A small walking robot's torso has a plate at the front and one at the back, with four servos held between them. Datum: the middle of the torso, level with the hip shafts; x sideways, z up.

- Servos: 40.5 mm between screw faces, 20 wide, shaft 10 from the nose and 30 from the tail, 12 mm boss round the shaft. Case holes 7 to each side, 7 ahead of the shaft and 20 and 27 behind; one central at 27.
- Hip servos: shafts front to back at x ±32.5, z 0, tails inward.
- Shoulder servos: shafts outward at z 105, screw faces at x ±29.5 and ±70, tails down.
- Front: neck bracket, M2 at x ±7, z 74.5 and 82; switch window 13.5 × 9 at z 63.
- Back: M3 at x ±18, z 34.5 and 85.5; the switch's two wires pass with their small plug; a 22 mm wide neck shelf passes above z 107.
- The head sweeps above z 117.
- Each servo can stall at 1.5 N m.
- 2,000 a year.

Front and back need different holes, but nothing stops one plate from carrying both sets. I make it symmetrical, so one 1.5 mm 5052 blank, laser cut, bent and anodised, serves both places. At the back, the switch window then passes the switch's wires and plug.

The face lies directly on the hip servos, with three screws in each, and is cut away to a 12.5 mm radius round the hip shafts. At the shoulders a side wall, 21.5 mm deep, takes two screws per servo. It ends 0.25 mm short of the torso's middle, so the walls of the two plates cannot clash.

The servos' inner faces are hard to reach once the torso closes. There, narrow tabs end in 2.8 mm forks that slide round shoulder screws driven beforehand. The 17 mm deep notch between the tabs lets the neck shelf through. Two three-cornered windows and some spare 3.2 mm holes complete the face.

The part in CadQuery (millimetres):

```python
"""Torso plate, lying on its outer face: y here is the datum's z (up), and z runs from that face into the torso."""

import math
import cadquery as cq

THIN = 1.5
SERVO_H = 40.5
SERVO_NOSE = 10.0
FACE = SERVO_H / 2
BOSS_D = 12.0
HOLE_SIDE, HOLE_AHEAD, HOLE_SPARE, HOLE_MID, HOLE_TAIL = 7.0, 7.0, 12.5, 20.0, 27.0
SEAT_PLAY = 0.4
SEAT = SERVO_H + SEAT_PLAY
CASE_CLEAR = 2.2
M3_CLEAR = 3.2
TAB_FORK = 2.8
HIP_SPAN = SEAT + 2 * THIN
BOSS_CLEAR = 7.0
HIP_X, SHOULDER_Z = 32.5, 105.0
CHEST_X, CHEST_TOP, CHEST_BOTTOM, CHEST_Y = 71.5, SHOULDER_Z + SERVO_NOSE, -11.0, FACE + THIN
ARMPIT, WAIST_X, HIP_CLEAR = (67.0, 71.5), 36.0, 12.5
TAB_X, TAB_BOTTOM, TAB_DEPTH, SIDE_DEPTH = CHEST_X - HIP_SPAN, 104.5, 17.5, 21.5
NOTCH_X, NOTCH_Z, NOTCH_CORNER = 20.5, 98.0, 29.0
EYE_CORNERS, EYE_R = ((5.2, 52.8), (39.5, 67.0), (5.2, 31.5)), 2.2
SWITCH_Z, SWITCH_WINDOW = 63.0, (13.5, 9.0)
SHOULDER_HOLES_AT, SHOULDER_HOLES_STEP = (49.0, 96.3), 14.4
EDGE_HOLES = ((56.0, 68.0), (48.5, 47.0), (40.5, 30.0))
BOARD_HOLE_X, BOARD_Z, BOARD_HOLE_Z, BOARD_SPARE_Z = 18.0, 60.0, 25.5, (28.0, 78.0)
WAIST_HOLE = (7.0, 19.5)
NECK_HOLES_Z, NECK_HOLE_D = (82.0, 74.5), 2.4
SIDES = (1, -1)


def flange(x, out, depth, width):
    """A bend that starts at x and leaves toward out (1 or -1 along x), and the flat leaf beyond it."""
    c = math.sqrt(0.5)
    return (
        cq.Workplane("XZ", origin=(x, CHEST_TOP, 0))
        .moveTo(0, 0)
        .threePointArc((out * 2 * THIN * c, 2 * THIN * (1 - c)), (out * 2 * THIN, 2 * THIN))
        .lineTo(out * 2 * THIN, depth)
        .lineTo(out * THIN, depth)
        .lineTo(out * THIN, 2 * THIN)
        .threePointArc((out * THIN * c, THIN * (2 - c)), (0, THIN))
        .close()
        .extrude(width)
    )


SIDE_W, TAB_W = CHEST_TOP - ARMPIT[1], CHEST_TOP - TAB_BOTTOM
SHOULDER_HOLES = [(SHOULDER_HOLES_AT[0] + i * SHOULDER_HOLES_STEP / 2, SHOULDER_HOLES_AT[1] + j * SHOULDER_HOLES_STEP / 2) for i in SIDES for j in SIDES]
NECK_HOLES = [(HOLE_SIDE, z) for z in NECK_HOLES_Z]


def torso_face():
    """The flat of the plate, right half"""
    outer, inner, crotch = CHEST_X - 2 * THIN, TAB_X + 2 * THIN, HIP_X - HIP_CLEAR
    relief = TAB_BOTTOM - THIN
    c = math.sqrt(0.5)
    rounded = [(crotch, CHEST_BOTTOM), (WAIST_X, HIP_CLEAR), (NOTCH_X, NOTCH_Z)]
    face = (
        cq.Workplane("XY")
        .polyline([(crotch, 0), (crotch, CHEST_BOTTOM), (0, CHEST_BOTTOM), (0, NOTCH_Z), (NOTCH_X, NOTCH_Z), (NOTCH_CORNER, relief), (inner + THIN / 2, relief)])
        .threePointArc((inner + THIN, relief + THIN / 2), (inner + THIN / 2, TAB_BOTTOM))
        .lineTo(inner, TAB_BOTTOM)
        .lineTo(inner, CHEST_TOP)
        .lineTo(outer, CHEST_TOP)
        .lineTo(outer, ARMPIT[1])
        .lineTo(*ARMPIT)
        .lineTo(WAIST_X, HIP_CLEAR)
        .lineTo(HIP_X, HIP_CLEAR)
        .threePointArc((HIP_X - HIP_CLEAR * c, HIP_CLEAR * c), (crotch, 0))
        .close()
        .extrude(THIN)
        .edges("|Z")
        .filter(lambda e: any(math.dist((e.Center().x, e.Center().y), p) < 0.01 for p in rounded))
        .fillet(2)
    )
    eye = cq.Workplane("XY").polyline(EYE_CORNERS).close().extrude(THIN).edges("|Z").fillet(EYE_R)
    board_holes = [(BOARD_HOLE_X, z) for z in (BOARD_Z - BOARD_HOLE_Z, BOARD_Z + BOARD_HOLE_Z, *BOARD_SPARE_Z)]
    screw_holes = (
        cq.Workplane("XY")
        .pushPoints([*SHOULDER_HOLES, *EDGE_HOLES, WAIST_HOLE, *board_holes])
        .circle(M3_CLEAR / 2)
        .extrude(THIN)
    )
    neck_holes = cq.Workplane("XY").pushPoints(NECK_HOLES).circle(NECK_HOLE_D / 2).extrude(THIN)
    case_holes = (
        cq.Workplane("XY")
        .pushPoints([(HIP_X - HOLE_TAIL, 0), *[(HIP_X - back, side * HOLE_SIDE) for back in (HOLE_MID, HOLE_TAIL) for side in SIDES]])
        .circle(CASE_CLEAR / 2)
        .extrude(THIN)
    )
    return face.cut(eye).cut(screw_holes).cut(neck_holes).cut(case_holes)


def torso_side():
    """Half of the wall that carries a shoulder servo's output face"""
    start = CHEST_X - 2 * THIN
    wall = flange(start, 1, SIDE_DEPTH, SIDE_W).edges("|X and >Z").fillet(1)
    openings = (
        cq.Workplane("YZ", origin=(start, 0, 0))
        .pushPoints([(SHOULDER_Z + SERVO_NOSE, CHEST_Y)])
        .slot2D(2 * SERVO_NOSE + 2 * BOSS_CLEAR, 2 * BOSS_CLEAR)
        .pushPoints([(SHOULDER_Z - back, CHEST_Y - HOLE_SIDE) for back in (HOLE_SPARE, HOLE_MID, HOLE_TAIL)])
        .circle(CASE_CLEAR / 2)
        .extrude(2 * THIN)
    )
    return wall.cut(openings)


def torso_tab():
    """Tab in the neck notch; its fork slides round a shoulder screw in the servo's inner face."""
    boss = (
        cq.Workplane("YZ", origin=(TAB_X, SHOULDER_Z, CHEST_Y))
        .circle((BOSS_D + 1) / 2)
        .extrude(2 * THIN)
    )
    fork = (
        cq.Workplane("YZ", origin=(TAB_X, SHOULDER_Z + HOLE_AHEAD, CHEST_Y))
        .slot2D(2 * HOLE_SIDE + TAB_FORK, TAB_FORK, 90)
        .extrude(2 * THIN)
    )
    return (
        flange(TAB_X + 2 * THIN, -1, TAB_DEPTH, TAB_W)
        .cut(boss)
        .cut(fork)
        .edges("|X and >Z")
        .fillet(0.3)
    )


def make_torso_plate():
    """Chest and back: two like plates whose flanges meet round the shoulder servos."""
    half = torso_face().union(torso_side()).union(torso_tab())
    switch = (
        cq.Workplane("XY", origin=(0, SWITCH_Z, 0))
        .rect(*SWITCH_WINDOW)
        .extrude(THIN)
        .edges("|Z")
        .fillet(0.4)
    )
    neck_hole = cq.Workplane("XY", origin=(0, NECK_HOLES_Z[1], 0)).circle(NECK_HOLE_D / 2).extrude(THIN)
    return half.mirror("YZ", union=True).cut(switch).cut(neck_hole)


result = make_torso_plate()
```
